The robot snail needs a face: a smooth, slightly bulging front between its two feelers, with some detail that suggests vents.

Two standard cross axles (4.75 mm, arms 1.86 mm) run across the toy. The lower one is held in the toy at both ends, and the face hangs on it. The upper one is held by the face alone, and carries the feelers. With the upper one as datum, the lower one is 40 mm down and 4 mm back. Spacers leave 8 mm in the middle of each axle for a mounting. Behind the face, two cross beams lie 8 and 16 mm down, with their front faces 3.9 mm ahead of the datum. Behind the upper axle stands a fixed plate, with its front face 4.1 mm behind the datum. The feelers run forward 20 mm to each side; their roots, 7.6 mm thick, bend in along the upper axle to 8 mm from the middle. A tooth begins 44 mm down. Ahead there is free room.

The toy can push its face against furniture with up to 5 N. One per toy, 50,000 a year, played with indoors.

Two lugs, each 7.8 mm wide, grip the axles: the bottom one carries the face, and the top one carries the feelers' axle. The cross hole in the bottom lug keeps the face from swinging freely. The 5 N push tips the face back by 0.3 mm, until the top lug, 3.8 mm in radius, rests on the plate behind it. The bulge is some 30 mm above the lower axle, so the plate takes up to 5 × 30 / 40 = 3.8 N and the lower axle the rest. Neither lug is heavily loaded. Between them the back edge stands 4.2 mm ahead of the datum, 0.3 mm clear of the beams. When the face tips, the edge comes back by up to 0.3 × 27 / 40 = 0.2 mm beside the second beam, and still clears it by 0.1 mm.

The face is 23.8 mm wide, well inside the feelers. It bulges to some 15 mm ahead of the upper axle and falls back toward the bottom. The front wall is about 2.4 mm deep, and two 1.5 mm flanks close its sides. They stand 2.5 mm in from the edge, so the front reads as a rim in shadow. Three slots, 2.4 mm wide and only 0.5 mm deep, suggest the vents without opening the wall.

It is moulded in ABS, with the parting along the back of the rim. The lugs and their cross holes lie across the pull, so a slide from each side forms them.

The model, in build123d:

```python
"""Face panel. The origin is the middle of the upper axle; y is up and z forward."""

import math
from functools import cache, partial
from build123d import *

U = 8
THICK = 7.8
TUBE = 7.6
CROSS_D, CROSS_ARM = 4.82, 1.8
DRAFT = 0.6
SLOPE = math.tan(math.radians(DRAFT))
WALL = 1.5
STALK_Z = 79
FEELER_X, JAW = -36, (-32, 39)
FACE_JAW = (JAW[1] - STALK_Z, FEELER_X - JAW[0])
FACE_HALF = 11.9
FACE_BACK = 4.2
FACE_LINE = [(0.2, 5.6), (-8.9, 15.6, 1.5), (-18, 14.2, 30), (-29.5, 10.8, 30), (-39.5, 6)]  # down its front: height and how far forward
FACE_RIM = [(-0.6, FACE_BACK), (-1.6, FACE_BACK), (-9.7, 12.8, 0.8), (-12.8, 12.8), (-18, 11.8, 28), (-29, 8.4, 28), (-38, FACE_BACK), (-39.5, FACE_BACK)]
FLANK_HALF, FLANK_ENDS = 9.4, (-13, -34)
VENT_PITCH, VENT_WIDTH, VENT_ENDS, VENT_DEPTH = 5.5, 2.4, (-19.5, -25), 0.5
X, Y, Z = Vector(1, 0, 0), Vector(0, 1, 0), Vector(0, 0, 1)


def at(point, z=Z, x=None):
    """A place: its origin, and the ways of its z and x axes."""
    return Plane(point, x_dir=(Y if abs(z.X) > 0.9 else X) if x is None else x, z_dir=z).location


def tapered(sketch, height, angle=DRAFT):
    """The sketch raised from z = 0, with draft on all its walls."""
    with BuildPart() as p:
        for face in sketch.faces():
            with BuildPart() as island:
                extrude(face, height, dir=Z)
                draft([f for f in island.faces() if abs(f.normal_at().Z) < 0.5], Plane.XY, angle)
    return p.part


def both_ways(half):
    with BuildPart() as p:
        add(half)
        mirror(about=Plane.XY)
    return p.part


def slab(sketch, thick=THICK, angle=DRAFT):
    """The sketch raised both ways from the parting in its middle."""
    return both_ways(tapered(sketch, thick / 2, angle))


def hanging(sketch, root, tip):
    """A rib or boss that hangs from a wall at z = root down to z = tip."""
    with BuildPart() as p:
        add(tapered(sketch, root - tip))
        mirror(about=Plane.XY.offset(root / 2), mode=Mode.REPLACE)
    return p.part


def disc(d, *points):
    with BuildSketch() as s:
        with Locations(*points or [(0, 0)]):
            Circle(d / 2)
    return s.sketch


def patch(x0, x1, y0, y1, radius=0):
    with BuildSketch() as s:
        with Locations(((x0 + x1) / 2, (y0 + y1) / 2)):
            RectangleRounded(x1 - x0, y1 - y0, radius) if radius else Rectangle(x1 - x0, y1 - y0)
    return s.sketch


def outline(*corners):
    """A polygon; a third number rounds that corner."""
    area = sum(a[0] * b[1] - a[1] * b[0] for a, b in zip(corners, corners[1:] + corners[:1]))
    with BuildSketch() as s:
        Polygon(*[c[:2] for c in corners[:: 1 if area > 0 else -1]], align=None)
        for c in corners:
            if len(c) > 2:
                fillet(s.vertices().sort_by_distance((c[0], c[1], 0))[0], c[2])
    return s.sketch


def oblong(a, b, width=THICK):
    with BuildSketch() as s:
        SlotCenterPoint(((a[0] + b[0]) / 2, (a[1] + b[1]) / 2), b, width)
    return s.sketch


def across(plane, sketch, reach=6 * U):
    """The sketch, laid on that plane and drawn right through."""
    with BuildPart() as p:
        extrude(plane * sketch, reach, both=True)
    return p.part


def turned(*profile):
    """A profile of (radius, z) revolved about z."""
    with BuildPart() as p:
        revolve(Plane.XZ * outline(*profile), Axis.Z)
    return p.part


@cache
def round_core(d, reach):
    """A round hole, d across at z = 0 and opening upward."""
    return turned((0, 0), (d / 2, 0), (d / 2 + SLOPE * reach, reach), (0, reach))


@cache
def cross_core(reach=U / 2, arm=CROSS_ARM):
    """A cross hole, tightest at z = 0 and opening upward."""
    foot, mouth = arm / 2, arm / 2 + SLOPE * reach
    with BuildPart() as p:
        for plane in (Plane.XZ, Plane.YZ):
            extrude(plane * outline((-foot, 0), (foot, 0), (mouth, reach), (-mouth, reach)), CROSS_D, both=True)
        add(round_core(CROSS_D, reach), mode=Mode.INTERSECT)
    return p.part


@cache
def cross_hole(reach=U / 2):
    return both_ways(cross_core(reach))


def put_on(shape, *places, mode=Mode.ADD):
    with Locations(*places or [(0, 0, 0)]):
        add(shape, mode=mode)


cut = partial(put_on, mode=Mode.SUBTRACT)


def behind_face(line, sunk=0):
    """All that lies behind a line down the face."""
    return across(Plane.YZ, outline((line[0][0], -U), *[(y, z - sunk, *r) for y, z, *r in line], (line[-1][0], -U)))


(top, _), (low, _) = FACE_LINE[0], FACE_LINE[-1]
with BuildPart() as p:
    put_on(tapered(patch(-FACE_HALF, FACE_HALF, low + 0.1, top - 0.1, 1), 12), (0, 0, FACE_BACK))
    add(behind_face(FACE_LINE), mode=Mode.INTERSECT)
    cut(behind_face(FACE_RIM))
    with BuildPart():  # the flanks stand back from the rim, and leave it open above them
        start, end = FLANK_ENDS
        for s in (-1, 1):
            flank = [(s * (FLANK_HALF - WALL), start), (s * FLANK_HALF, start, 1), (s * FLANK_HALF, end, 1), (s * (FLANK_HALF - WALL), end)]
            add(hanging(outline(*flank), 15, FACE_BACK))
        add(behind_face(FACE_LINE, 1), mode=Mode.INTERSECT)
    with BuildPart(mode=Mode.SUBTRACT):  # three sunk vents
        for k in (-1, 0, 1):
            extrude(oblong(*[(k * VENT_PITCH, y) for y in VENT_ENDS], VENT_WIDTH), 2 * U)
        cut(behind_face(FACE_LINE, VENT_DEPTH))
    brow = disc(TUBE) + outline((3.4, 1.6), (1.2, FACE_BACK + 1.6), (-3, 10.6), (-4.6, 9.6), (-3.7, FACE_BACK), (-3.7, 0))
    jaw = disc(TUBE, FACE_JAW) + patch(low + 0.2, FACE_JAW[0] + TUBE / 2, FACE_JAW[1], FACE_BACK + 1.4)
    put_on(slab(brow), Plane.YZ.location)
    put_on(slab(jaw), Plane.YZ.location)
    cut(cross_hole(), at((0, 0, 0), X), at((0, *FACE_JAW), X))

result = p.part
```
